Part of a motor's cooling oil must go on from its feed ring to two gear meshes and to a socket in the far wall of the gearcase. Measured from the motor axis and the gearcase's joint face, everything the tube meets lies at 50 degrees: the ring's port at radius 107 mm, entered down to z -61.7; a wall grommet for 8 mm at the same radius, z -39 to -29.5; an 8 mm clip at radius 81, z -16; and the socket at radius 54, whose funnel narrows to 8.5 mm at z 87 and 8.2 at z 97, and which is pushed over the tube blind. The meshes lie 97 mm from the socket's axis at -24 degrees, z 14.5, and 48 mm from it at -98 degrees, z 57; 300,000 a year are wanted.

Since port, clip and socket share one plane, the tube is a flat double bend: out of the port along z, inward at z -16, then along z again to the socket. It is 8 mm steel tube with a 1 mm wall, to suit the grommet and clip, and both bends have a 12 mm radius.

The long leg passes both meshes on its way, so they need no pipes of their own. Two 1.2 mm holes, drilled in a jig after bending, aim straight at them from z 14.5 and z 57. Their directions are 74 degrees apart, so the jig must hold the tube by its bent end to set the angle.

The tube ends at z 96, 9 mm inside the socket's narrow part and 1 mm short of its floor. It fits there with 0.1 to 0.25 mm of play all round. The little oil that leaks out falls back into the gear room, so no seal has to survive the blind closing of the case.

The part in FreeCAD (millimetres):

```python
"""Feed tube."""

import math
import FreeCAD as App
import Part
from FreeCAD import Vector


def polar(r, angle, centre=(0, 0)):
    return centre[0] + r * math.cos(math.radians(angle)), centre[1] + r * math.sin(math.radians(angle))


def bearing_to(a, b):
    return math.degrees(math.atan2(b[1] - a[1], b[0] - a[0]))


def pitch_radius(module, teeth, helix):
    return module * teeth / 2 / math.cos(math.radians(helix))


PINION_1, WHEEL_1 = (1.75, 31, 20, 41, 73), (1.75, 81, -20, 42, 72)
PINION_2, WHEEL_2 = (2.5, 24, -20, -9, 38), (2.5, 83, 20, -8, 33)
CENTRES_1 = pitch_radius(*PINION_1[:3]) + pitch_radius(*WHEEL_1[:3])
CENTRES_2 = pitch_radius(*PINION_2[:3]) + pitch_radius(*WHEEL_2[:3])
MOTOR, DIFF = (0, 0), (195, 85)
SPAN = math.hypot(*DIFF)
LAY = polar(CENTRES_1, bearing_to(MOTOR, DIFF) - math.degrees(math.acos((CENTRES_1**2 + SPAN**2 - CENTRES_2**2) / (2 * CENTRES_1 * SPAN))))
STACK_Z, PLATE, PLATES = -208, 0.35, 378
STACK_END = STACK_Z + PLATE * PLATES
RING_H = 14
OIL_JET = (0, 107)
OIL_TUBE_D = 8
OIL_TUBE_Z = -16
OIL_TUBE_BEND = 12
FEED_WAY = 50
SOCKET_R = 54
SOCKET_Z = 82
RING_END = STACK_END + RING_H
FEED, SOCKET = polar(OIL_JET[1], FEED_WAY), polar(SOCKET_R, FEED_WAY)

FEED_END = SOCKET_Z + 14
MESH_JET_D, MESHES = 1.2, [(polar(pitch_radius(*gear[:3]), bearing_to(a, b), a), (gear[3] + gear[4]) / 2) for gear, a, b in ((PINION_2, LAY, DIFF), (PINION_1, MOTOR, LAY))]


# upright plane through the feed and the socket: x outward, y up
def feed_point(x, y):
    return Vector(*polar(x, FEED_WAY), y)


low_centre = (OIL_JET[1] - OIL_TUBE_BEND, OIL_TUBE_Z - OIL_TUBE_BEND)
high_centre = (SOCKET_R + OIL_TUBE_BEND, OIL_TUBE_Z + OIL_TUBE_BEND)
p1 = feed_point(OIL_JET[1], RING_END)
p2 = feed_point(OIL_JET[1], OIL_TUBE_Z - OIL_TUBE_BEND)
p3 = feed_point(OIL_JET[1] - OIL_TUBE_BEND, OIL_TUBE_Z)
p4 = feed_point(SOCKET_R + OIL_TUBE_BEND, OIL_TUBE_Z)
p5 = feed_point(SOCKET_R, OIL_TUBE_Z + OIL_TUBE_BEND)
p6 = feed_point(SOCKET_R, FEED_END)
feed_path = Part.Wire([
    Part.LineSegment(p1, p2).toShape(),
    Part.Arc(p2, feed_point(*polar(OIL_TUBE_BEND, 45, low_centre)), p3).toShape(),
    Part.LineSegment(p3, p4).toShape(),
    Part.Arc(p4, feed_point(*polar(OIL_TUBE_BEND, 225, high_centre)), p5).toShape(),
    Part.LineSegment(p5, p6).toShape(),
])

outer, bore = [
    feed_path.makePipeShell([Part.Wire([Part.makeCircle(r, p1)])], True, False)
    for r in (OIL_TUBE_D / 2, OIL_TUBE_D / 2 - 1)
]
tube = outer.cut(bore)

# jets through the near wall, aimed at the meshes
for at, z in MESHES:
    aim = Vector(at[0] - SOCKET[0], at[1] - SOCKET[1], 0)
    tube = tube.cut(Part.makeCylinder(MESH_JET_D / 2, OIL_TUBE_D, Vector(*SOCKET, z), aim))

result = tube
Part.show(result)
```
